Forty-two magnets have to be glued round a motor rotor at even spacing. This part sets that spacing and stays in the motor. Use the magnets' rear end faces as z = 0, with the magnets standing toward +z.

Each magnet covers 7° of arc, from radius 31.1 to 33.1 mm, and is 20 mm long. They stand on the rotor's ground seat, 62.2 mm in diameter. That seat ends in a 62.8 mm shoulder at z = −1.5, which your part rests on while it carries the magnets' ends. The stator round it has a 67 mm bore.

Loads are small: handling, glue, and its own weight at 2,700 rpm beside a winding that reaches 85 °C. Five thousand a year.

The pitch is 360/42 = 8.57°, so 1.57° stays free between magnets: 0.85 mm at their inner faces. Fingers 0.8 mm wide fill this with 0.05 mm of play, which still lets each magnet slide in. They are only 2.5 mm high, because a magnet standing on its end needs guiding only at its foot.

The fingers grow from a ring 1.5 mm thick, exactly the distance from shoulder to magnets. Its bore is 0.1 mm over the seat. Its outside, 65.6 mm, stays within the magnets and 0.7 mm from the stator.

So many small equal fingers ask for a mould. All of them point one way from a flat ring, so the whole shape lies in one mould half without slides. PBT with 30% glass stays stiff beside the warm winding.

The part in CadQuery (millimetres):

```python
"""Magnet comb. The magnets stand on its ring, each between two fingers."""

import cadquery as cq

STATOR_BORE = 67
POLES = 42
MAGNET_T = 2
AIR_GAP = 0.4
ROTOR_D = STATOR_BORE - 2 * AIR_GAP - 2 * MAGNET_T
COMB_D, COMB_T, FINGER_W, FINGER_L = 65.6, 1.5, 0.8, 2.5


def annulus(bore, outside):
    return cq.Workplane("XY").circle(outside / 2).circle(bore / 2)


def comb_ring():
    return annulus(ROTOR_D + 0.1, COMB_D)


def comb_fingers():
    return (
        cq.Workplane("XY")
        .polarArray((ROTOR_D + COMB_D) / 4, 180 / POLES, 360, POLES)
        .rect(2 * MAGNET_T, FINGER_W)
        .extrude(FINGER_L)
        .intersect(comb_ring().extrude(FINGER_L))
    )


comb = comb_ring().extrude(-COMB_T).union(comb_fingers())

result = comb
```
